Three lines loop freely across a robot's elbow and must then be held on its round housing. Wanted is the lower half of that clamp, between housing and lines.

x runs along the housing's axis, from the middle of the clamp.
- Housing: a painted casting, 108 mm in radius at x = −28, where it ends. It tapers by 1.2° a side toward +x.
- M5 threads at x = ±21, pointing to the axis.
- Lines round the housing, with their middles 116 mm from its axis: 8 mm air tube at x = −11, 10 mm power cable at 0, 8 mm signal cable at 11.
- The upper half closes on it at 116 mm.
- Swinging parts pass from x = 60 on.
- The loop tugs at every move of the elbow; sheaths must not slip or chafe. Coolant mist.

One for each arm, 300 a year.

A flat-bottomed block would rock on a tapered drum, so the underside follows the casting: a hollow of the same radius and the same 1.2° taper. Sintered nylon gives that surface without a mould, and 300 a year wouldn't repay one.

The top is flat at 116 mm and has three half-round grooves. Each is 0.8 mm narrower than its line, so that the closed clamp grips the sheath by squeeze. Toward both ends the grooves open to full size over 3 mm, where the loop pulls sideways.

The saddle is 54 mm long and stays on the drum, from x = −27 to 27. It is 16 mm wide along the lines. Under the power cable 4 mm of nylon remain, between neighbouring grooves 2.8, which shrink to 2 at the mouths, and beside each 5.5 mm screw hole 3.6 toward the groove and 3.25 toward the saddle's end. The two M5 screws pass through both halves into the casting.

The model, in CadQuery:

```python
"""Cable saddle. With its cap it holds the trunks on the elbow's drum, where their loop ends; x is the elbow axis."""

import cadquery as cq

CLEARANCE = {3: 3.4, 4: 4.5, 5: 5.5, 6: 6.6, 8: 9, 10: 11, 12: 13.5, 16: 18}
DRAFT = 1.2
SQUEEZE = 0.8  # off a cable's diameter, in the eye of a clamp or grommet
ELBOW_R = 108
ELBOW_END = 119
TRUNKS = {-11: 8, 0: 10, 11: 8}
TRUNK_R = 116
SADDLE_X, SADDLE_SIZE, SADDLE_SCREWS = 28, (54, 16, 9), [(-21, 0), (21, 0)]


def clamp_bar(size, low, high, eyes, screws):
    """One layer of a clamp. eyes: x, z and diameter of each cable; they squeeze its sheath, and open toward both ends."""
    width, length, _ = size
    spots, hole_d = screws
    bar = (
        cq.Workplane("XY", origin=(0, 0, low))
        .box(width, length, high - low, centered=(True, True, False))
        .edges("|Z")
        .fillet(1)
        .faces(">Z")
        .workplane(origin=(0, 0, high))
        .pushPoints(spots)
        .hole(hole_d)
    )
    for x, z, d in eyes:
        r, end = (d - SQUEEZE) / 2, length / 2
        eye = (
            cq.Workplane("XY", origin=(x, 0, z))
            .polyline([(0, -end), (d / 2, -end), (r, 3 - end), (r, end - 3), (d / 2, end), (0, end)])
            .close()
            .revolve(360, (0, 0), (0, 1))
        )
        bar = bar.cut(eye)
    return bar


def saddle_bar(low, high):
    return clamp_bar(SADDLE_SIZE, low, high, [(x, TRUNK_R, d) for x, d in TRUNKS.items()], (SADDLE_SCREWS, CLEARANCE[5]))


drum = cq.Workplane("YZ", origin=(-SADDLE_X, 0, 0)).circle(ELBOW_R).extrude(ELBOW_END, taper=DRAFT)
saddle = saddle_bar(ELBOW_R - 4, TRUNK_R).cut(drum)

result = saddle
```
